Four posts hold an upper deck above a lower one on a wheeled base.

- Zero height is the top of the M12 nut that each post stands on. The lower deck's surface is 13 mm below it, the floor 301 mm below.
- An M12 stud rises 18.7 mm above the nut, on the post's axis.
- The upper deck is 18 mm thick. An M6 countersunk screw comes down through it and 17 mm into the post.
- The upper deck's top may be at most 560 mm above the floor.
- A case 175 mm high and 300 mm wide goes between the decks. Post axes are 360 mm apart.
- Load: 15 kg on the upper deck, and a 50 N sideways push shared by the four.
- Hands hold the posts to push the base.
- 20 a year.

The case needs at least 162 mm of post, and the height limit allows 241 mm. I choose 184 mm, which gives 197 mm between the decks and keeps the load low.

Strength does not set the diameter. A quarter of the push, 12.5 N, at 184 mm gives 2.3 N·m, or about 25 MPa in the stud's thread root. The M12 thread does: in 25 mm bar it leaves 6.5 mm of wall, and the posts still stand 335 mm apart for a 300 mm case.

It is 6061-T6 bar, faced to length on a lathe so that all four match, and drilled and tapped in both ends. The M12 thread is 25 mm deep and the M6 thread 20 mm, so neither screw bottoms. A black powder coat stops bare aluminium from soiling hands; threads and end faces are masked to keep the fit and the length.

The part in CadQuery (millimetres):

```python
"""Post."""

import math
import cadquery as cq

EDGE = 0.5
CORE = {4: 3.3, 5: 4.2, 6: 5.0, 12: 10.2}
DRILL_POINT = 140
POST_D, POST_L = 25, 184
POST_FOOT_THREAD, POST_HEAD_THREAD = (25, 31), (20, 24)


def blind_thread(size, tapped, drilled):
    core = CORE[size] / 2
    point = core / math.tan(math.radians(DRILL_POINT / 2))
    return (
        cq.Workplane("XZ")
        .polyline([(0, 0), (size / 2, 0), (size / 2, -tapped), (core, -tapped), (core, -drilled), (0, -drilled - point)])
        .close()
        .revolve(360, (0, 0), (0, 1))
    )


post = (
    cq.Workplane("XY")
    .circle(POST_D / 2)
    .extrude(POST_L)
    .edges("%CIRCLE")
    .chamfer(EDGE)
    .cut(blind_thread(6, *POST_HEAD_THREAD).translate((0, 0, POST_L)))
    .cut(blind_thread(12, *POST_FOOT_THREAD).rotate((0, 0, 0), (1, 0, 0), 180))
)

result = post
```
